- Top of a drone's battery cage. It joins four posts and carries the battery's plug, two guide rails and the rear of a camera bracket.
- Datum: cage centre, with the front toward −y.
- Posts: M4 at (±110.5, ±147.5). Their outer corners lie at (±118, ±155), rounded to 12 mm.
- Bracket, on top: M4 at (±48, −140) and (±48, −105). A 1 kg camera unit hangs from it at y = −237.
- Plug, underneath: M4 at (±24, −126.5), with a 27 mm collar rising between them.
- Rails, underneath: 2.9 mm screws at (±107, ±115).
- Clips for a cable need M4 at (−76, −116) and (−110, −58).
- The 15 kg pack below needs air.
- Room: 290 mm wide between the landing legs.
- Outdoors; 500 a year.

Most of this piece is a map of other people's screws, and its loads are small: 1 kg hung about 100 mm ahead of the nearest bracket screws is about 1 N m. A flat 1.5 mm sheet of 5052-H32 is enough, 236 by 310 mm, with its corners following the posts.

What I can choose is where to leave metal. Slanting slots, 7.5 mm wide and 16 mm apart, cover the lid to let the pack's heat out and save weight. I keep them out of the front middle, roughly ahead of y = −90 and within 62 mm of the centreline, because bracket and plug both bolt there and need solid sheet. They also stay away from the two cable clips, and stop short of the rail screws along the sides.

The plug's collar passes through a 27.4 mm hole. All holes and slots are laser-cut in one go. A router then breaks the edges, since leads run across the lid, and the sheet is anodised.

The part in CadQuery (millimetres):

```python
"""Cage lid."""

import math
import cadquery as cq

CLEAR = {3: 3.4, 4: 4.5, 5: 5.5}
LID_GRIPS = [(-76, -116), (-110, -58)]
CAGE_X = 118
CAGE_Y = 155
PANEL_T = 1.5
CORNER_R = 12
POST_PORT = 7.5
SLOT_W, SLOT_PITCH, SLOT_BRIDGE, SLOT_RUN = 7.5, 16, 7, (42, 20)
RAIL_SCREWS = [(107, y * 115) for y in (-1, 1)]
BATTERY_PLUG_Y = -126.5
PLUG_COLLAR = (27, 9)
PLUG_SCREWS = [(x * 24, BATTERY_PLUG_Y) for x in (-1, 1)]
BRACKET_SCREWS = [(x * 48, y) for x in (-1, 1) for y in (-140, -105)]


def sin(angle):
    return math.sin(math.radians(angle))


def cos(angle):
    return math.cos(math.radians(angle))


def polar(r, angle, aside=0):
    return r * cos(angle) - aside * sin(angle), r * sin(angle) + aside * cos(angle)


def rounded(length, width, thickness, r):
    """A centred plate with rounded corners."""
    return cq.Workplane("XY").rect(length, width).extrude(thickness).edges("|Z").fillet(r)


POST_SCREWS = [(sx * (CAGE_X - POST_PORT), sy * (CAGE_Y - POST_PORT)) for sx in (-1, 1) for sy in (-1, 1)]


def lattice(half_w, half_h, keep=lambda x, y: True):
    """Rows of slanting slots, long and short in turn, that fill a window."""
    slots, reach = [], (half_w + half_h) * cos(45)
    for row in range(-int(reach // SLOT_PITCH), int(reach // SLOT_PITCH) + 1):
        across = row * SLOT_PITCH
        start = max(across - half_w / cos(45), -across - half_h / cos(45)) + SLOT_W / 2
        end = min(across + half_w / cos(45), -across + half_h / cos(45)) - SLOT_W / 2
        k = row
        while end - start > SLOT_W + 2:
            run = min(SLOT_RUN[k % 2], end - start)
            if all(keep(*polar(start + run * share, 45, across)) for share in (0, 0.5, 1)):
                slot = rounded(run, SLOT_W, PANEL_T, 1.5).rotate((0, 0, 0), (0, 0, 1), 45)
                slots.append(slot.translate((*polar(start + run / 2, 45, across), 0)).val())
            start, k = start + run + SLOT_BRIDGE, k + 1
    return slots


BOTH_RAILS_SCREWS = [(sx * x, y) for sx in (1, -1) for x, y in RAIL_SCREWS]

slots = lattice(CAGE_X - 16, CAGE_Y - 16, lambda x, y: not (abs(x) < 62 and y < -90) and all(math.dist((x, y), at) > 15 for at in LID_GRIPS))

result = (
    rounded(2 * CAGE_X, 2 * CAGE_Y, PANEL_T, CORNER_R)
    .faces(">Z")
    .workplane(origin=(0, 0, 0))
    .pushPoints(POST_SCREWS + BRACKET_SCREWS + PLUG_SCREWS + LID_GRIPS)
    .hole(CLEAR[4])
    .pushPoints(BOTH_RAILS_SCREWS)
    .hole(CLEAR[3])
    .pushPoints([(0, BATTERY_PLUG_Y)])
    .hole(PLUG_COLLAR[0] + 2 * 0.2)
    .cut(cq.Compound.makeCompound(slots))
)
```
